Our rover's laser scanner needs a holder on the sensor shelf. The scanner is 63 mm wide and has one M4 thread in each side, 7 mm deep, both on one crosswise axis 9 mm above its base. It looks 14° down, and users will want to trim that by a few degrees.

Datum is the shelf's top, midway between two M4 threads that lie 18 mm apart crosswise. The scanner's axis must sit 28 mm above the shelf and 6 mm ahead of that point. The scanner weighs 0.45 kg with its centre about 40 mm above the axis; bumps reach 3 g, so 13 N in any direction. Its front lower edge hangs 8.7 mm above shelf level, so keep low there. The scanner is 87 mm deep, with the axis at mid-depth. Behind it stand the shelf's flange, 26 mm high, and against that the rover's front panel, 29 mm high, with its front face 38 mm behind the datum. Three a year, indoors.

One thread in each side and a trimmable tilt point to a U-shaped bracket whose cheeks clamp the scanner. It is laser-cut from 2 mm 5052 and bent twice, with 63 mm between the cheeks.

Friction holds the tilt. A bump asks 13 × 0.04 = 0.5 N m; each M4 at 2 kN gives about 0.2 × 2000 × 0.003 = 1.2 N m. Loosening two screws frees it. Upward trim falls short, though: the scanner's rear lower edge reaches 38.4 mm behind the datum, so it hangs over the front panel, at a height of 28 + 43.5 sin 14° − 9 cos 14° = 29.8 mm. At 13° it is down to 29.0 mm and meets the panel, after only 1° of trim. No yoke can cure that with the axis 6 mm ahead of the shelf's threads, so before the shelf is made, those two threads must move 2 mm forward. The yoke stays as drawn and moves with them. The panel is then 40 mm behind the datum, so the edge passes in front of it; after 4° of upward trim it is at 26.7 mm and still clears the shelf's flange.

The cheeks lean forward by 14°, which carries them from the base, centred on the shelf's threads, to an axis 6 mm ahead. They end 6 mm past the screw. Base and cheeks are about 18 mm wide, so nothing reaches under the scanner's low front edge. If the cheeks took a sideways bump in bending alone, they would see about 40 MPa. Two 4.5 mm holes in the base, 18 mm apart, take the shelf's screws. Each cheek has a second hole 14 mm further down.

CAD program (FreeCAD, mm):

```python
"""Scanner yoke. Its two cheeks lean with the scanner, which their screws clamp."""

import math
import FreeCAD as App
import Part
from FreeCAD import Vector

THICK = 2
CLEAR = {2.5: 2.9, 3: 3.4, 4: 4.5, 5: 5.5}  # clearance holes
SHELF_Z = 296
SCANNER, SCANNER_TILT = (87, 63, 98), 14
SCANNER_X = -240
SCANNER_Z = 324
YOKE_W, YOKE_TOP, YOKE_SPARE, YOKE_SCREW_Y = 18, 6, 14, 9
YOKE_X = SCANNER_X + (SCANNER_Z - SHELF_Z - 2 * THICK) * math.tan(math.radians(SCANNER_TILT))


def trough(half_width, bottom, height, radius):
    """Block along x, with its two bottom edges rounded."""
    block = Part.makeBox(4 * YOKE_W, 2 * half_width, height, Vector(-2 * YOKE_W, -half_width, bottom))
    edges = [e for e in block.Edges
             if abs(e.CenterOfMass.x) < 1e-6 and abs(e.CenterOfMass.z - bottom) < 1e-6
             and abs(e.CenterOfMass.y) > 1e-6]
    return block.makeFillet(radius, edges)


YOKE_Y, YOKE_H = (SCANNER[1] + THICK) / 2, SCANNER_Z - SHELF_Z + 2 * YOKE_TOP

# Sheet bent at each corner with an inside radius of one thickness
yoke = trough(YOKE_Y + THICK / 2, 0, YOKE_H, 2 * THICK).cut(trough(YOKE_Y - THICK / 2, THICK, YOKE_H, THICK))

lean, screw = math.radians(SCANNER_TILT), Vector(SCANNER_X - YOKE_X, 0, SCANNER_Z - SHELF_Z)
up = Vector(-math.sin(lean), 0, math.cos(lean))
back = Vector(math.cos(lean), 0, math.sin(lean)) * (YOKE_W / 2 * math.cos(lean))

points = [
    Vector(-YOKE_W / 2, 0, 0),
    Vector(YOKE_W / 2, 0, 0),
    Vector(YOKE_W / 2, 0, 2 * THICK),
    screw + up * YOKE_TOP + back,
    screw + up * YOKE_TOP - back,
    Vector(-YOKE_W / 2, 0, 2 * THICK),
]
side = Vector(0, SCANNER[1], 0)
cheek = Part.Face(Part.makePolygon([p - side for p in points + points[:1]])).extrude(side * 2)
top_corners = [e for e in cheek.Edges if abs(e.CenterOfMass.y) < 1e-6 and e.CenterOfMass.z > 3 * THICK]
cheek = cheek.makeFillet(1.5, top_corners)
yoke = yoke.common(cheek)

holes = [Part.makeCylinder(CLEAR[4] / 2, 2 * SCANNER[1], p - side, Vector(0, 1, 0))
         for p in (screw, screw - up * YOKE_SPARE)]
holes += [Part.makeCylinder(CLEAR[4] / 2, 3 * THICK, Vector(0, y, -THICK))
          for y in (-YOKE_SCREW_Y, YOKE_SCREW_Y)]
for hole in holes:
    yoke = yoke.cut(hole)

result = yoke.removeSplitter()
Part.show(result)
```
